Hair and fingers must be kept out of a greased gear pair under the hub of a flying toy. Measured down from the flat underside of the carrier, a wheel 11.2 mm across on the main axis reaches 4.2 mm, and a pinion 3.4 mm across, 6.75 mm to one side, reaches 4.5; they turn at 7,000 and 28,000 rpm. A 1.5 mm shaft continues down to a propeller whose hub begins at 8 mm. The carrier offers a locating lip, 0.7 deep, with outer radii of 6.2 round the wheel and 2.8 round the pinion, and pilot holes 4.5 deep for 1.2 x 5 mm tapping screws, 8.8 mm from the main axis on both sides, square to the line of centres. Yearly need: 200,000.

A thin cup that follows both gears is the lightest guard. I mould it in nylon with 0.6 mm walls and 1 degree of draft, open toward the carrier, so a two-part tool makes it.

Inside radii of 6.3 and 2.9 mm slip over the lip with 0.1 to spare and leave about 0.6 mm round the wheel. The room is 5 mm deep, 0.5 below the pinion, and the outside ends at 5.6, which keeps 2.4 mm to the propeller. The shaft's hole is 2.1 mm: 0.3 all round is too narrow for a finger and still doesn't rub, though a single hair could pass.

Two ears, 1.2 mm thick with 1.4 mm holes, leave 3.8 mm of each screw in the carrier. Rounded lower corners, 1.2 outside and 0.6 inside, keep the wall even.

CAD program (FreeCAD, mm):

```python
"""Gear cover."""

import math
import FreeCAD as App
import Part
from FreeCAD import Vector

MODULE = 0.3
PINION_TEETH = 9
GEAR_TEETH = 36
MOTOR_X = MODULE * (PINION_TEETH + GEAR_TEETH) / 2
WALL = 0.6
CORNER = 0.2
CLEAR_D = 1.4
WELL_R, LOBE_R, COVER_H, COVER_HOLE_D = 6.3, 2.9, 5.6, 2.1
EAR_Y = 8.8
EAR_D = 3.4
EAR_T = 1.2
EARS = [(0, EAR_Y), (0, -EAR_Y)]
TAPER = 1


def well_outline(inset, z=0):
    """The room round main gear and pinion."""
    big, small = WELL_R - inset, LOBE_R - inset
    touch = math.degrees(math.acos((big - small) / MOTOR_X))
    up = Vector(0, 0, 1)
    wheel = Part.makeCircle(big, Vector(0, 0, z), up, touch, 360 - touch)
    lobe = Part.makeCircle(small, Vector(MOTOR_X, 0, z), up, -touch, touch)
    wheel_start, wheel_end = [wheel.valueAt(p) for p in wheel.ParameterRange]
    lobe_start, lobe_end = [lobe.valueAt(p) for p in lobe.ParameterRange]
    return Part.Wire([
        wheel,
        Part.makeLine(wheel_end, lobe_start),
        lobe,
        Part.makeLine(lobe_end, wheel_start),
    ])


def tapered_well(inset, depth, radius):
    """The outline drawn down to depth, narrowing, with a rounded bottom edge."""
    shrink = depth * math.tan(math.radians(TAPER))
    well = Part.makeLoft(
        [well_outline(inset), well_outline(inset + shrink, -depth)], True, True
    )
    bottom = [e for e in well.Edges if abs(e.CenterOfMass.z + depth) < 1e-4]
    return well.makeFillet(radius, bottom)


def make_ears():
    """One slot-shaped plate that carries both ears."""
    r = EAR_D / 2
    outline = Part.Wire([
        Part.Arc(Vector(r, EAR_Y, 0), Vector(0, EAR_Y + r, 0), Vector(-r, EAR_Y, 0)).toShape(),
        Part.makeLine(Vector(-r, EAR_Y, 0), Vector(-r, -EAR_Y, 0)),
        Part.Arc(Vector(-r, -EAR_Y, 0), Vector(0, -EAR_Y - r, 0), Vector(r, -EAR_Y, 0)).toShape(),
        Part.makeLine(Vector(r, -EAR_Y, 0), Vector(r, EAR_Y, 0)),
    ])
    return Part.Face(outline).extrude(Vector(0, 0, -EAR_T))


def make_gear_cover():
    """Origin on the face that meets the carrier."""
    part = tapered_well(-WALL, COVER_H, 2 * WALL)
    part = part.fuse(make_ears()).removeSplitter()
    room = tapered_well(0, COVER_H - WALL, WALL)
    part = part.cut(room).removeSplitter()

    # rim of the room
    top = max(part.Faces, key=lambda f: f.CenterOfMass.z)
    rim = min(top.Wires, key=lambda w: w.BoundBox.DiagonalLength)
    part = part.makeChamfer(CORNER, rim.Edges)

    holes = [Part.makeCylinder(COVER_HOLE_D / 2, COVER_H + 2, Vector(0, 0, -COVER_H - 1))]
    for x, y in EARS:
        holes.append(Part.makeCylinder(CLEAR_D / 2, EAR_T + 2, Vector(x, y, -EAR_T - 1)))
    return part.cut(holes)


result = make_gear_cover()
Part.show(result)
```
